Adjusting screw for the inner end stop of an air slide, turned by hand from the rear. Datum: the body's rear end, z forwards, with the screw wound fully back.
- Body: M10x1 thread to z42, its 9 mm tap drill ending in a flat floor at z45, then a 7.3 mm hole to z84.
- At z84 a separate padded head bears on the screw's end, held by an M5 spigot 7 mm long.
- Behind the screw, a 10 mm long M10x1 lock screw jams against it and must stay inside the body. The key reaches through its 5 mm hexagon.
- Travel: 17 mm forwards, ending on a hard stop, with the thread still fully engaged.
- Load: 620 N blows, rearwards.
- 1,200 a year, at low cost.

With blows of 620 N the stresses are small, so cost decides the steel: 11SMnPb30, which turns and taps quickly, blackened and oiled.

The tail lies at z11, which leaves room for the 10 mm lock screw, and the screw is 73 mm long to reach z84. Its M10x1 thread is 12 mm long. After 17 mm of travel it ends at z40, still inside the tapped length.

An 8.7 mm collar ahead of the thread ends 17 mm from the tail. It passes down the 9 mm hole but not into the 7.3 mm one, so it meets the floor after exactly 17 mm. From there a 7 mm shank runs forwards.

The shank's end is tapped M5, 8.5 mm deep, which leaves a 1 mm wall. The end face keeps 11 mm² inside its broken edges, so 620 N is 55 MPa there. The tail has a 4 mm hexagon socket, so its key passes through the lock screw's 5 mm one.

CAD program (FreeCAD, mm):

```python
"""Retract screw. It goes in from the rear; the collar ahead of the thread stops it one way, and its head the other."""

import math
import FreeCAD as App
import Part
from FreeCAD import Vector

M5_D, M5_DRILL = 5, 4.2
M10_FINE_D = 10
DRILL_POINT = 118
MOUTH = 0.2  # countersink at tapped holes
EDGE = 0.2  # broken edges
RETRACT_RANGE = 17  # travel that the retract screw can take away
BODY_L = 90
RETRACT_DRILLED = 45
PLATE_GAP = 0.5
PLATE_Z = BODY_L + PLATE_GAP
RETRACT_L, RETRACT_THREAD_L, RETRACT_KEY = 73, 12, 4
RETRACT_SHANK_D, RETRACT_COLLAR_D = 7, 8.7
RETRACT_PAD_T = 4.5
HEAD_T = 2
HEAD_TAPPED = 8.5
HEAD_DRILLED = 10
SOCKET_DEPTH, SOCKET_DRILLED, SOCKET_OVER, SOCKET_MOUTH = 4, 5.5, 0.1, 0.45
THREAD_LEAD = 0.7
HEAD_Z = PLATE_Z - RETRACT_PAD_T - HEAD_T  # the retract head's back, on the recess's floor
RETRACT_Z = HEAD_Z - RETRACT_L  # the screw's tail
RETRACT_SHOULDER = RETRACT_DRILLED - RETRACT_RANGE - RETRACT_Z  # from its tail


def point_length(d):
    return d / 2 / math.tan(math.radians(DRILL_POINT / 2))


def hexagon(key):
    r = key / math.sqrt(3)
    corners = [Vector(r * math.cos(math.radians(a)), r * math.sin(math.radians(a)), 0) for a in range(0, 360, 60)]
    return Part.Face(Part.makePolygon(corners + corners[:1]))


thread_r = M10_FINE_D / 2
collar_r = RETRACT_COLLAR_D / 2
shank_r = RETRACT_SHANK_D / 2
socket_d = RETRACT_KEY + SOCKET_OVER

# Half section, as (radius, z)
profile = [
    # drilled hole of the key socket
    (0, SOCKET_DRILLED + point_length(socket_d)),
    (socket_d / 2, SOCKET_DRILLED),
    (socket_d / 2, SOCKET_MOUTH),
    (socket_d / 2 + SOCKET_MOUTH, 0),
    # thread, collar and shank
    (thread_r - THREAD_LEAD, 0),
    (thread_r, THREAD_LEAD),
    (thread_r, RETRACT_THREAD_L - (thread_r - collar_r)),
    (collar_r, RETRACT_THREAD_L),
    (collar_r, RETRACT_SHOULDER),
    (shank_r, RETRACT_SHOULDER),
    (shank_r, RETRACT_L - EDGE),
    (shank_r - EDGE, RETRACT_L),
    # tapped hole for the head's screw
    (M5_D / 2 + MOUTH, RETRACT_L),
    (M5_D / 2, RETRACT_L - MOUTH),
    (M5_D / 2, RETRACT_L - HEAD_TAPPED),
    (M5_DRILL / 2, RETRACT_L - HEAD_TAPPED),
    (M5_DRILL / 2, RETRACT_L - HEAD_DRILLED),
    (0, RETRACT_L - HEAD_DRILLED - point_length(M5_DRILL)),
]
points = [Vector(r, 0, z) for r, z in profile]
section = Part.Face(Part.makePolygon(points + points[:1]))
screw = section.revolve(Vector(0, 0, 0), Vector(0, 0, 1), 360)

# A broached socket in the screw's tail, which is at z = 0
screw = screw.cut(hexagon(RETRACT_KEY).extrude(Vector(0, 0, SOCKET_DEPTH)))

result = screw
Part.show(result)
```
